A two-wheeled trolley needs an axle end for each wheel, 1,200 a year. It stays for good on the end of a welded frame's 22 x 22 x 2 mm square steel axle tube, whose end face is the datum. The bought wheel is 45 mm wide with a plain 12 mm bore, and its middle must run 27.5 mm outside the datum. A 2 mm thick M10 washer and an M10 lock nut, 11.4 mm high, keep the wheel on, and the wheel must still turn freely with the nut tight. Allow for 400 N on the wheel when the loaded trolley drops off a kerb. Mud and rain are normal. The frame is powder-coated after welding.

Welding calls for a plain low-carbon steel, so the axle is turned from S235 bar. A 17.8 mm spigot, 20 mm long, enters the tube's 18 mm inside and centres the axle before welding. Next to it a 22 mm collar, as wide as the tube, gives the weld an edge and holds the wheel 4.7 mm off the tube end.

The journal is 11.9 mm in diameter and 45.6 mm long, 0.6 mm longer than the wheel is wide. The washer seats on the journal's end shoulder, so the nut can be tightened without gripping the wheel, by 5 N m beyond the torque that runs it down the thread. A 7.8 mm thread relief lies under the washer, and the M10 thread beyond it runs 1.6 mm past the nut.

The frame's coat can't keep rust off the journal: 0.06 mm all round adds 0.12 mm to the diameter, and the wheel's bore leaves only 0.1 mm. So a silicone cap masks the journal, its end shoulder and the thread when the frame is coated, and all three are greased before the wheel goes on. Mud and rain wash grease out in time, so it is renewed once a year, with the wheel off.

The highest bending stress is where the journal meets the collar, 22.8 mm from the wheel's middle: 400 x 22.8 / 165 = 55 MPa. The relief lies outside the wheel and doesn't see this load. It does carry the nut's pull: on the greased thread, 5 N m gives about 5 / (0.15 x 0.010) = 3,300 N, or 69 MPa on its 47.8 mm2. The end shoulder sees more, since the washer's 10.5 mm hole leaves it only 24.6 mm2 to seat on: 134 MPa, against S235's yield point of 235 MPa. The 45 N m that is usual for a strong M10 bolt would crush the shoulder, and give 628 MPa in the relief and tear it, so the nut needs a torque wrench.

CAD program (build123d, mm):

```python
"""Stub axle."""

from build123d import *

TUBE = 22
TUBE_WALL = 2
WHEEL_W = 45
WHEEL_BORE = 12
TRACK = 445
AXLE_TUBE_L = 390
STUB_SPIGOT, STUB_PLAY, STUB_THREAD = 20, 0.3, 15


def outline(points, plane=Plane.XY):
    """A closed outline through (x, y); a third number rounds that corner, or chamfers it if negative."""
    with BuildSketch(plane, mode=Mode.PRIVATE) as sketch:
        Polygon(*[p[:2] for p in points], align=None)
        for x, y, size in (p for p in points if len(p) > 2 and p[2]):
            corner = sketch.vertices().sort_by_distance((x, y, 0))[0]
            fillet(corner, size) if size > 0 else chamfer(corner, -size)
    return sketch.sketch


def profile(*points):
    """The half section of a round piece, as (diameter, z) with the corners of outline()."""
    return outline([(d / 2, *rest) for d, *rest in points], Plane.XZ)


STUB_COLLAR = (TRACK - WHEEL_W - AXLE_TUBE_L) / 2 - STUB_PLAY
STUB_END = STUB_COLLAR + WHEEL_W + 2 * STUB_PLAY

spigot, journal, tip = TUBE - 2 * TUBE_WALL - 0.2, WHEEL_BORE - 0.1, STUB_END + STUB_THREAD  # from the journal outward it is masked from the frame's coat, and greased
with BuildPart() as axle:
    revolve(profile((0, -STUB_SPIGOT), (spigot, -STUB_SPIGOT, -1), (spigot, 0), (TUBE, 0), (TUBE, STUB_COLLAR, -0.5), (journal, STUB_COLLAR), (journal, STUB_END),
                    (7.8, STUB_END), (7.8, STUB_END + 2), (10, STUB_END + 2), (10, tip, -1), (0, tip)), Axis.Z)

result = axle.part
```
